- Closes the top of a drone's oval plastic body and carries a satellite mast. It comes off for service.
- Datum: the body's flat top rim, at its centre; y points to the rear.
- The lid starts 2 mm above the rim, over a soft foam seal 3 mm thick when free. There it continues the body's surface with an oval 168 x 270 mm.
- Three posts with M3 threads rise from the rim: at (0, -119), 6 mm high, and at (±56, 70), 10 mm high.
- The mast's 27 mm foot stands level at (0, 95), 15 mm above the rim. An 11 mm passage for its lead and three 3.2 mm holes, evenly spaced on an 8.25 mm radius with one straight to the rear, belong to it.
- A flight controller, 44 x 62 mm, reaches 9 mm above the rim at the centre.
- Sun, splashes and mild detergent.
- 200 a year.

Two hundred shallow covers a year suit vacuum forming on a single tool. ASA stands up to sun, and a 2 mm wall keeps the form simple.

The lid is a low dome, 17.7 mm high from its edge, which clears the flight controller and sheds water. The dome slopes where screws and mast must sit, so I form four level seats into it: three about 8 mm across for the screw heads and one 28 mm across for the mast. Under each screw seat the wall rests on its post, so tightening cannot crush the seal beyond the 2 mm gap.

The edge is trimmed level to press on the foam all round. With only three screws the foam has to be soft, or the lid would bow between them. The holes are drilled in a jig after forming: 3.4 mm for the lid's screws, and the mast's passage and three holes as given.

The model, in CadQuery:

```python
"""Lid. Heights count from the ground, so the body's rim lies at z = 383."""

import math
import cadquery as cq

M3_CLEAR = 3.4
SKIN = [(314, 92, 134), (320, 99, 144), (330, 104.5, 151.5), (340, 107.2, 155.1), (350, 108, 156), (360, 106.8, 154.7), (369, 102.4, 150.3), (377, 95, 144),
        (385, 84, 135), (392, 70, 118), (398, 50, 88), (401.5, 28, 50), (402.7, 10, 18)]
LID_ROOM = [(377, 92, 141.4), (381, 86.6, 137.2), (385, 80.2, 131.2), (389, 72.2, 121.3), (393, 61.4, 105.9), (396, 50.1, 88.4),
            (398.5, 36.6, 65.5), (400, 23, 41.2), (400.7, 10, 18)]
FULLNESS = 2.5  # of the plan: 2 would be an ellipse
WALL = 2
SEAM_Z, SEAM_GAP = 383, 2
LID_SCREWS = [(0, -119, 391), (-56, 70, 395), (56, 70, 395)]  # x, y and the seat of the head
LID_SEAT_D = 8
MAST_Y = 95
MAST_Z = 398
MAST_FOOT_D = 27
MAST_BORE, MAST_SCREW_R, MAST_HOLE = 11, 8.25, 3.2  # the bore passes the receiver's plug


def polar(r, angle, across=0.0):
    """The point r out along a line at that angle, and so far to its left."""
    c, s = math.cos(math.radians(angle)), math.sin(math.radians(angle))
    return (r * c - across * s, r * s + across * c)


def ring_of(r, count, start=0):
    return [polar(r, start + 360 * k / count) for k in range(count)]


def oval(a, b):
    """The body's plan, a by b from its centre."""
    def point(t):
        c, s = math.cos(t), math.sin(t)
        k = (abs(c) ** FULLNESS + abs(s) ** FULLNESS) ** (-1 / FULLNESS)
        return (a * k * c, b * k * s)
    points = [cq.Vector(*point(math.pi * (k + 6) / 12)) for k in range(24)]
    return cq.Wire.assembleEdges([cq.Edge.makeSpline(points, periodic=True, parameters=list(range(25)))])


def lofted(rows, count=24):
    """A smooth solid through the rows, by sections at even steps."""
    rail = cq.Edge.makeSpline([cq.Vector(a, b, z) for z, a, b in rows])
    steps = rail.positions([k / (count - 1) for k in range(count)])
    return cq.Solid.makeLoft([oval(p.x, p.y).moved(cq.Location((0, 0, p.z))) for p in steps])


MAST_SCREWS = ring_of(MAST_SCREW_R, 3, 90)


def crown(form, inset):
    """The lid's form with flat seats for its screws and the mast, so far inside the skin."""
    seats = [(place, LID_SEAT_D / 2) for place in LID_SCREWS] + [((0, MAST_Y, MAST_Z), MAST_FOOT_D / 2 + 0.5)]
    top = cq.Workplane(obj=form)
    for (x, y, z), r in seats:
        seat_z = z - inset
        boss = cq.Solid.makeCone(r + 8 - 0.4 * inset, r - 0.4 * inset, 8, pnt=cq.Vector(x, y, seat_z - 8))
        room = cq.Solid.makeCone(r + 0.5 + 0.3 * inset, r + 10.5 + 0.3 * inset, 6, pnt=cq.Vector(x, y, seat_z))
        top = top.union(boss).cut(room)
    return top


above_seam = cq.Workplane(origin=(0, 0, SEAM_Z + SEAM_GAP)).box(400, 400, 50, centered=(True, True, False))
lid_holes = cq.Workplane().pushPoints(LID_SCREWS).cylinder(3 * WALL, M3_CLEAR / 2)
mast = cq.Workplane(origin=(0, MAST_Y, MAST_Z))
mast_bore = mast.cylinder(3 * WALL, MAST_BORE / 2)
mast_holes = mast.pushPoints(MAST_SCREWS).cylinder(3 * WALL, MAST_HOLE / 2)

result = (
    crown(lofted(SKIN), 0)
    .intersect(above_seam)
    .cut(crown(lofted(LID_ROOM), WALL))
    .cut(lid_holes)
    .cut(mast_bore)
    .cut(mast_holes)
)
```
